In a board painting box, four extension springs pull sprung wheels down. Each needs an anchor for its lower hook on the inside of the box wall.

- Two anchors sit in an upright channel 8.5 mm wide inside; two sit on the flat wall. The seating face is the datum.
- An M5 screw comes through from outside and reaches 6 mm past the seating face in the channel, 7.5 mm on the flat wall.
- The hook is 1 mm wire, 9 mm inside, and pulls in a plane 13.5 mm from the seating face.
- The pull is along the wall, upward or up to 18 degrees aslant, and reaches 18 N.
- The operator hooks and unhooks the spring by hand at every cleaning. The hook must not slip off as the spring works.
- Paint splashes it.
- 4,000 a year.

One piece can be both nut and hook. I start from 8 mm square free-cutting steel. A 4 mm length stays square as the foot: in the 8.5 mm channel it can't turn, and on the flat wall it gives a spanner two flats. The rest is turned to a 7.8 mm nose, which the 9 mm hook passes over.

A groove 1.5 mm wide and 5 mm across at the bottom lies 13.5 mm from the foot and keeps the wire in its plane. A 1.5 mm head beyond it holds the hook on, and the post ends at 15.75 mm. The M5 thread is 8.8 mm deep, more than the longer screw reach of 7.5. The 4.2 mm drilling stops at 10 mm, so the neck is solid. The moment of 18 x 13.5 = 243 N·mm is small for this section. Zinc plating protects it from splashes.

CAD program (CadQuery, mm):

```python
"""Spring post. Its square foot lies on z = 0, and its nose points down."""

import cadquery as cq

WIDTH = 300
SHEET = 1.5
INSIDE_X = WIDTH / 2 - SHEET
RAIL_T = 1.5
M5 = 5
M5_NUT = (8, 4)
HOOK_GROOVE_W = 1.5
SPRING_X = 133.5
POST_D, POST_NECK_D, POST_HEAD = 7.8, 5, 1.5  # a nut with a grooved nose for the spring's lower hook
POST_THREAD, POST_DRILL_D, POST_DRILL_L = 8.8, 4.2, 10
POST_GROOVE = INSIDE_X - RAIL_T - SPRING_X
POST_L = POST_GROOVE + HOOK_GROOVE_W / 2 + POST_HEAD

foot = cq.Workplane("XY").rect(M5_NUT[0], M5_NUT[0]).extrude(-M5_NUT[1])
nose = cq.Workplane("XY").circle(POST_D / 2).extrude(-POST_L)
groove = (
    cq.Workplane("XY")
    .workplane(offset=-POST_GROOVE)
    .circle(POST_D)
    .circle(POST_NECK_D / 2)
    .extrude(HOOK_GROOVE_W / 2, both=True)
)
drill = cq.Workplane("XY").circle(POST_DRILL_D / 2).extrude(-POST_DRILL_L)
thread = cq.Workplane("XY").circle(M5 / 2).extrude(-POST_THREAD)

result = foot.union(nose).cut(groove).cut(drill).cut(thread)
```
